- The arm that links a hobby servo to the model's pushrods.
- Datum: the output axis, z 0 on the case's boss, which the horn may not touch. All in mm.
- Shaft: 24-tooth spline, 5.8 over the teeth and 5.3 at the roots, z −0.1 to 2.9. A 2.6 screw with a head 5.4 across and 1.8 high goes into its end. No play on the spline.
- Pushrods end in 1/16 inch clevis pins. Users want a choice of radius, up to 10, on both sides of the axis.
- Pull: 35 N at radius 10, for seconds.
- Room: a circle 30 across, up to z 8.5, screw head included.
- Damp air, frequent removal.
- One per servo, 200,000 a year.

A disc lets the pushrods leave in any direction, so I choose one 24 mm across and 2.2 mm thick over a short hub of 8.8 mm. PA6 is tough enough to be pushed on and pulled off the spline.

Eight 1.6 mm holes offer radii of 7, 8.4 and 10 mm. At the outer hole 35 N presses on 1.6 × 1.9 mm, about 12 MPa, and 1.2 mm of material is left to the rim.

The socket is 0.02 mm a side smaller than the spline, which removes the play. It bottoms on the shaft's end, so the screw clamps the horn and leaves it 0.3 mm above the case. A 0.4 mm lead-in helps it find the teeth. The screw's head sits in a recess 1.0 mm deep, which keeps the whole height to 5.7 mm.

CAD program (build123d, mm):

```python
"""Horn. z 0 is its underside, 0.3 above the case's boss.

SPLINE_Z, HORN_Z and HORN_TOP are heights above the servo's base, where the boss ends at 37.7.
"""

import math
from build123d import *

DRAFT = 0.6
EDGE_BREAK = 0.15
LEAD_IN = 0.3
SPLINE_TEETH, SPLINE_D, SPLINE_ROOT, SPLINE_Z, SPLINE_H = 24, 5.8, 5.3, 37.6, 3.0
SPLINE_GRIP, SPLINE_LEAD_IN = 0.02, 0.4  # the horn's socket is this much tight, a side
HORN_D, HORN_T, HORN_TOP, HORN_EDGE_R = 24.0, 2.2, 42.6, 0.4
HORN_Z, HORN_HUB_D, HORN_HUB_BLEND = 38.0, 8.8, 0.6
HORN_RECESS_D, HORN_RECESS = 5.7, 1.0
LINK_HOLE_D, LINK_ROW, LINK_PAIR_R, LINK_PAIR_ANGLE = 1.6, (7.0, 10.0), 8.4, 20  # linkage holes, for a 1/16 inch clevis pin
HORN_SCREW_CLEAR = 2.8
LINK_HOLES = [*((r, half) for r in LINK_ROW for half in (0, 180)), *((LINK_PAIR_R, half + side * LINK_PAIR_ANGLE) for half in (90, 270) for side in (-1, 1))]


def polar(r, angle):
    return r * math.cos(angle), r * math.sin(angle)


def level(z, x=0.0, y=0.0):
    return Plane.XY.offset(z).shift_origin((x, y, z))


def disc(z, r, x=0.0, y=0.0):
    with BuildSketch(level(z, x, y)) as plan:
        Circle(r)
    return plan.sketch


def spline(z, grip=0.0):
    """The output's serration, shrunk by grip."""
    step = 2 * math.pi / SPLINE_TEETH
    tooth = ((SPLINE_ROOT, -0.42), (SPLINE_D, -0.1), (SPLINE_D, 0.1), (SPLINE_ROOT, 0.42))
    with BuildSketch(level(z)) as plan:
        Polygon(*[polar(d / 2 - grip, (k + part) * step) for k in range(SPLINE_TEETH) for d, part in tooth], align=None)
    return plan.sketch


def drafted(plan, height, angle=DRAFT):
    """A level plan drawn up (or down) by height, its sides leaning in by angle."""
    solids = []
    for face in plan.faces():
        prism = Solid.extrude(face, (0, 0, height))
        sides = [f for f in prism.faces() if abs(f.normal_at().Z) < 0.5]
        solids.append(prism.draft(sides, Plane(face.center(), z_dir=(0, 0, height)), angle))
    return solids


def under_mouth(d, size=LEAD_IN):
    """The lead-in of a hole that is entered from below."""
    return Solid.make_cone(d / 2 + size, d / 2, size)


def rings(builder, r):
    """The round edges of radius r, from the lowest up."""
    return builder.edges().filter_by(GeomType.CIRCLE).filter_by(lambda e: abs(e.radius - r) < 0.001).sort_by(Axis.Z)


top, seat = HORN_TOP - HORN_Z, SPLINE_Z + SPLINE_H - HORN_Z
with BuildPart() as horn:
    extrude(disc(top - HORN_T, HORN_D / 2), HORN_T, taper=1)
    fillet(horn.edges().sort_by(Axis.Z)[-1], HORN_EDGE_R)
    add(drafted(disc(top - HORN_T, HORN_HUB_D / 2), HORN_T - top, 2))
    fillet(rings(horn, HORN_HUB_D / 2), HORN_HUB_BLEND)
    extrude(spline(0, SPLINE_GRIP), seat, mode=Mode.SUBTRACT)
    add(under_mouth(SPLINE_ROOT, SPLINE_LEAD_IN), mode=Mode.SUBTRACT)
    with Locations((0, 0, top)):
        CounterBoreHole(HORN_SCREW_CLEAR / 2, HORN_RECESS_D / 2, HORN_RECESS)
    # linkage holes
    with Locations(*[polar(r, math.radians(angle)) for r, angle in LINK_HOLES]):
        Hole(LINK_HOLE_D / 2)
    chamfer(rings(horn, LINK_HOLE_D / 2), EDGE_BREAK)

result = horn.part
```
